- Closes the side hole in a gas regulator's spring housing against dust, yet lets the housing breathe, so that the air inside stays at room pressure.
- Datum: the point where the hole's axis leaves the housing, a barrel 43.7 mm in diameter.
- The hole is 10 mm across, plain, in plated metal. It runs 7.35 mm inward to a 29 mm bore in which a spring moves; nothing may reach into that bore.
- Air to pass: under 1 ml each time the setting changes.
- Pushed in by thumb, without tools or glue, and must stay in when the panel is handled.
- Indoor air at room temperature, no process gas, no load.
- 1,200 a year.

A push fit in a plain hole needs a part that gives, so the plug is moulded in soft LDPE.

Its shank is 9.9 mm across and enters freely. Six small ribs reach 10.4 mm and are squeezed 0.2 mm a side. Only the ribs touch the hole, so a thumb is enough, and they take up the spread in the plated hole. Their tips are coned to lead in.

The shank is 6 mm long and stops 1.35 mm short of the bore, clear of the spring. It is hollow, with a wall of about 1 mm, which lets it flex and cool evenly.

A 15 mm head, 2 mm thick, covers the hole and stops the plug. A 1.6 mm breather goes through it, from the floor of a shallow slot. That is ample for less than 1 ml of air and small enough to keep most dirt out.

The mould parts under the head, and the shank tapers so that it draws.

CAD program (build123d, mm):

```python
"""Vent plug. The head's underside lies on z = 0; the spring room breathes through the hole in its slot."""

from build123d import *

SQUEEZE = 0.4  # by which the ribs are larger than the hole, on the diameter
VENT_D = 10
VENT_HEAD = 15
VENT_HEAD_T = 2
VENT_L = 6
VENT_RIBS = 6
BREATHER = 1.6


def half_section(*corners):
    """Half section of a round piece, from (diameter, height) corners."""
    with BuildSketch(Plane.XZ) as section:
        Polygon(*[(d / 2, z) for d, z in corners], align=None)
    return section.sketch


def disc(d, z0, z1, mode=Mode.ADD):
    with Locations((0, 0, (z0 + z1) / 2)):
        Cylinder(d / 2, abs(z1 - z0), mode=mode)


def bore(d, z0, z1):
    disc(d, z0, z1, Mode.SUBTRACT)


def rim(piece, d, z):
    """The round edge of diameter d at height z."""
    circles = piece.edges().filter_by(GeomType.CIRCLE)
    return [e for e in circles if abs(2 * e.radius - d) < 0.01 and (e.arc_center - Vector(0, 0, z)).length < 0.01]


shank, hollow, rib = VENT_D - 0.1, VENT_D - 2.2, 1.2
with BuildPart() as plug:
    revolve(half_section((0, VENT_HEAD_T), (VENT_HEAD - 0.2, VENT_HEAD_T), (VENT_HEAD, 0), (shank, 0),
                         (shank - 0.2, -VENT_L), (hollow, -VENT_L), (hollow - 0.3, 0), (0, 0)), Axis.Z)
    with PolarLocations((VENT_D + SQUEEZE - rib) / 2, VENT_RIBS):  # ribs that grip the hole
        disc(rib, -3, 0)
        with Locations((0, 0, -4)):
            Cone(rib / 6, rib / 2, 2)
    fillet(rim(plug, VENT_HEAD - 0.2, VENT_HEAD_T) + rim(plug, hollow - 0.3, 0), 0.5)
    with BuildSketch(Plane.XY.offset(VENT_HEAD_T)):
        SlotOverall(VENT_HEAD - 3, BREATHER + 0.4)
    extrude(amount=-0.8, mode=Mode.SUBTRACT)
    bore(BREATHER, 0, VENT_HEAD_T)

result = plug.part
```
